Needed: 20,000 a year of the small pinion that leads from a servo's first reduction to its second. A thin brass wheel is pressed on its lower end and drives it. Heights are from the pinion's lower end.
- Runs on a fixed 3 mm hardened pin at about 2,200 rpm, in grease.
- A brass bush lies below it. Another gear rests on it, from 5.05 up.
- The pressed-on wheel is 1.6 mm thick, from 0.05 to 1.65. It must not slip at 0.13 N m.
- It drives a 59-tooth wheel, module 0.4, 20°, shift -0.4, on a centre distance of 14.4 mm, between 2.3 and 4.5. Backlash 0.1.

The centre distance and module leave 13 teeth. With a shift of +0.4 the root is 4.5 mm across, which keeps 0.7 mm of steel round the bore.

At 0.13 N m the teeth take 50 N on 2.2 mm of width, about 190 MPa at the root with a form factor near 0.3. That and 2,200 rpm on a pin call for case-hardened steel rather than brass.

The teeth are hobbed along the full 5 mm. Over the lowest 1.65 mm they are then only 5.5 mm across instead of 6.3. These shortened teeth key into a toothed hole in the wheel, so the torque does not rest on friction, and the step above them sets the wheel's height.

The bore is 3.05 mm, slightly free, because pressing the wheel on closes it a little. A small lead-in at the lower end starts the press.

The part in FreeCAD (millimetres):

```python
"""First pinion. Its teeth are turned down over the length that its wheel is pressed on, with a lead-in."""

import FreeCAD as App
import Part
from FreeCAD import Vector
from math import acos, cos, pi, radians, sin, tan

MESH_2 = (0.4, 13, 59, 0.1)
SHIFT, PINION_BACKLASH, PRESSURE_ANGLE = 0.4, 0.02, 20  # pinions are shifted out, wheels in; the wheels take the rest of the backlash
PINION_1_Z, WHEEL_1_Z = (37.35, 42.35), (37.4, 39)
SPIGOT_1 = 5.5
FIRST_BORE = 3.05
LEAD_IN = 0.3


def span(heights):
    return heights[1] - heights[0]


def pinion(mesh):
    return dict(module=mesh[0], count=mesh[1], shift=SHIFT, angle=PRESSURE_ANGLE, backlash=PINION_BACKLASH, root=0.3)


def tip_d(gear):
    return gear["module"] * (gear["count"] + 2 + 2 * gear["shift"])


def root_d(gear):
    return gear["module"] * (gear["count"] - 2.5 + 2 * gear["shift"])


def teeth(gear):
    """Involute teeth with round roots, the first on +x."""
    module, count, angle = gear["module"], gear["count"], radians(gear["angle"])
    base, root, tip = module * count / 2 * cos(angle), root_d(gear) / 2, tip_d(gear) / 2
    foot = max(base, root + gear["root"] * module)
    thickness = module * (pi / 2 + 2 * gear["shift"] * tan(angle)) - gear["backlash"]
    involute = lambda a: tan(a) - a
    half = lambda r: thickness / (module * count) + involute(angle) - involute(acos(min(base / r, 1)))
    at = lambda r, a: Vector(r * cos(a), r * sin(a), 0)
    radii, pitch = [foot + (tip - foot) * (k / 4) ** 1.5 for k in range(5)], 2 * pi / count

    def spline(points):
        curve = Part.BSplineCurve()
        curve.interpolate(points)
        return curve

    edges = []
    for middle in (k * pitch for k in range(count)):
        edges += [
            spline([at(r, middle - half(r)) for r in radii]).toShape(),
            Part.Arc(at(tip, middle - half(tip)), at(tip, middle), at(tip, middle + half(tip))).toShape(),
            spline([at(r, middle + half(r)) for r in reversed(radii)]).toShape(),
            Part.Arc(at(foot, middle + half(foot)), at(root, middle + pitch / 2), at(foot, middle + pitch - half(foot))).toShape(),
        ]
    return Part.Face(Part.Wire(edges))


spigot_l = WHEEL_1_Z[1] - PINION_1_Z[0]
gear = teeth(pinion(MESH_2)).extrude(Vector(0, 0, span(PINION_1_Z)))

# the profile lies on -x, in a gap between teeth, so that its seam splits no tooth
profile = [(SPIGOT_1 / 2 - LEAD_IN, 0), (SPIGOT_1, 0), (SPIGOT_1, spigot_l), (SPIGOT_1 / 2, spigot_l), (SPIGOT_1 / 2, LEAD_IN)]
points = [Vector(-r, 0, z) for r, z in profile]
turned = Part.Face(Part.makePolygon(points + points[:1])).revolve(Vector(0, 0, 0), Vector(0, 0, 1), 360)
gear = gear.cut(turned)
gear = gear.cut(Part.makeCylinder(FIRST_BORE / 2, span(PINION_1_Z) + 2, Vector(0, 0, -1)))

result = gear
Part.show(result)
```
